Round the neck of a robot's base lies a rolling loop of cables. This guard encloses one half of that space, from +y round +x to −y, and must come off sideways with the cables in place. Heights are from the floor, angles from +x.
- Sits on a turned seat of 415.8 diameter, height 50 to 70, with M6 threads at 60, at −60°, 0° and 60°.
- At each seam a joining block has an M5 thread 2.5° inside this half, at height 277.
- Inside, cable holders reach radius 197. The cast foot under one of them, at 45° and up to height 112, reaches 204.
- Behind, a flat plate stands at y = 214. Cables pass through it within 45 mm of x = 0, between heights 135 and 195.
- Above, a disc turns, its underside at 388 to 392.
- Guards against knocks and fingers; carries nothing. 1,500 needed yearly.

Between the holder's cast foot at 204 and the rear plate at 214 there are 10 mm for the wall and its clearances. A 2 mm sheet rolled to 420 outside leaves 4 mm within and 4 mm behind.

DC01 steel suits this: it rolls easily and shrugs off a kick. The holes and the notch are cut by laser while the sheet is flat, then it is rolled, so there is no forming tool to pay for.

It stands from 50 to 383 high, 5 to 9 mm under the turning disc. The arc is 179.7°, not 180°, which leaves about 1 mm at a seam, so that paint and rolling errors don't keep the halves from closing. At the rear edge a notch of 14°, up to height 205, gives this half's share of the way for the cables.

Three 6.6 mm holes fix the foot and two 5.5 mm holes the seams. Its edges are deburred before rolling: the flat blank, about 655 by 333 mm, passes through an ordinary belt deburring machine.

The model, in FreeCAD:

```python
"""Right drum shell."""

import math
import FreeCAD as App
import Part
from FreeCAD import Vector

CLEAR = {3: 3.4, 4: 4.5, 5: 5.5, 6: 6.6, 8: 9, 10: 11, 12: 13.5, 16: 17.5, 20: 22}
DRUM_D, DRUM_WALL, DRUM_FOOT, DRUM_TOP = 420, 2, 50, 383
ENTRY_Z = 165


def radial(z, r, angles, d, depth):
    """Round holes at height z, from 1 mm outside radius r to depth inside it."""
    holes = []
    for a in angles:
        out = Vector(math.cos(math.radians(a)), math.sin(math.radians(a)), 0)
        holes.append(Part.makeCylinder(d / 2, depth + 1, out * (r - depth) + Vector(0, 0, z), out))
    return holes


SHELL_SCREWS, DRUM_SCREW_Z = (-60, 0, 60), 60
DRUM_NOTCH, DRUM_NOTCH_TOP = 14, ENTRY_Z + 40  # this half's share of the notch for the cables, in degrees, and the height of its top
SHELL_ARC = 179.7
SEAM_SCREW = 2.5
SEAM_Z = 277
foot_screws = radial(DRUM_SCREW_Z, DRUM_D / 2, SHELL_SCREWS, CLEAR[6], 2 * DRUM_WALL)
seam_screws = radial(SEAM_Z, DRUM_D / 2, (90 - SEAM_SCREW, SEAM_SCREW - 90), CLEAR[5], 2 * DRUM_WALL)
notch_side = 1

inner, outer = DRUM_D / 2 - DRUM_WALL, DRUM_D / 2
profile = Part.Face(Part.makePolygon([
    Vector(0, inner, DRUM_FOOT),
    Vector(0, outer, DRUM_FOOT),
    Vector(0, outer, DRUM_TOP),
    Vector(0, inner, DRUM_TOP),
    Vector(0, inner, DRUM_FOOT),
]))
shell = profile.revolve(Vector(0, 0, 0), Vector(0, 0, -1), SHELL_ARC)

reach = DRUM_D * math.tan(math.radians(DRUM_NOTCH))
notch = Part.Face(Part.makePolygon([
    Vector(0, 0, 0),
    Vector(reach, notch_side * DRUM_D, 0),
    Vector(-reach, notch_side * DRUM_D, 0),
    Vector(0, 0, 0),
])).extrude(Vector(0, 0, DRUM_NOTCH_TOP))
shell = shell.cut(notch)

for hole in foot_screws + seam_screws:
    shell = shell.cut(hole)

result = shell.removeSplitter()
Part.show(result)
```
